Cooling water has to cross the aluminium housing of a servo motor without touching it. Eight straight lines do this in each motor, 16,000 pieces a year.

From the housing's front face, each way is 8 mm across, with 0.1 of play added so that an 8 mm part slides in, and runs 125 to the rear face. An iron shield closes each end. In line with each way it has a socket, 8.2 across and 6 deep, whose first 2 mm are opened to 10.4 for an 8 x 1.5 O-ring. Behind it the passage goes on at 7 mm.

The shields are pushed on over the ends with the O-rings already in place. All eight lines are in series and carry 4 l/min at up to 6 bar. Heat must pass from the housing into the water, so the contact along the way should be close.

Water and an O-ring seat call for stainless steel, so I use drawn 316 tube, 8 mm outside to suit the O-rings. The drawn surface seals without machining.

The wall is 0.5. Pressure needs far less: 6 bar gives 4.2 MPa (0.6 x 7 / 2 / 0.5). A thin wall can be expanded from inside against the housing, which closes the air gap that would hold back the heat. The 7 mm bore also matches the passages behind the sockets.

The length is 135, which puts 5 mm into each socket. The tube passes right through the O-ring's 2 mm gland and leaves 1 mm before the socket's floor for tolerances.

Each tube is sawn and faced, and both outer edges get a 0.3 chamfer. The O-rings are pushed over them blind, and a sharp edge would cut them.

The model, in CadQuery:

```python
"""Water tube, along z from its front end, which stands 5 in front of the housing's front face.

HOUSING_START and HOUSING_END are counted from the motor's mounting face.
"""

import cadquery as cq

HOUSING_START = 92
HOUSING_END = 217
TUBE_D, TUBE_WALL, TUBE_LEAD_IN = 8, 0.5, 0.3
TUBE_PROUD = 5
TUBE_L = HOUSING_END - HOUSING_START + 2 * TUBE_PROUD

result = (
    cq.Workplane("XY")
    .circle(TUBE_D / 2)
    .extrude(TUBE_L)
    .faces("<Z or >Z")
    .chamfer(TUBE_LEAD_IN)
    .cut(cq.Workplane("XY").circle(TUBE_D / 2 - TUBE_WALL).extrude(TUBE_L))
)
```
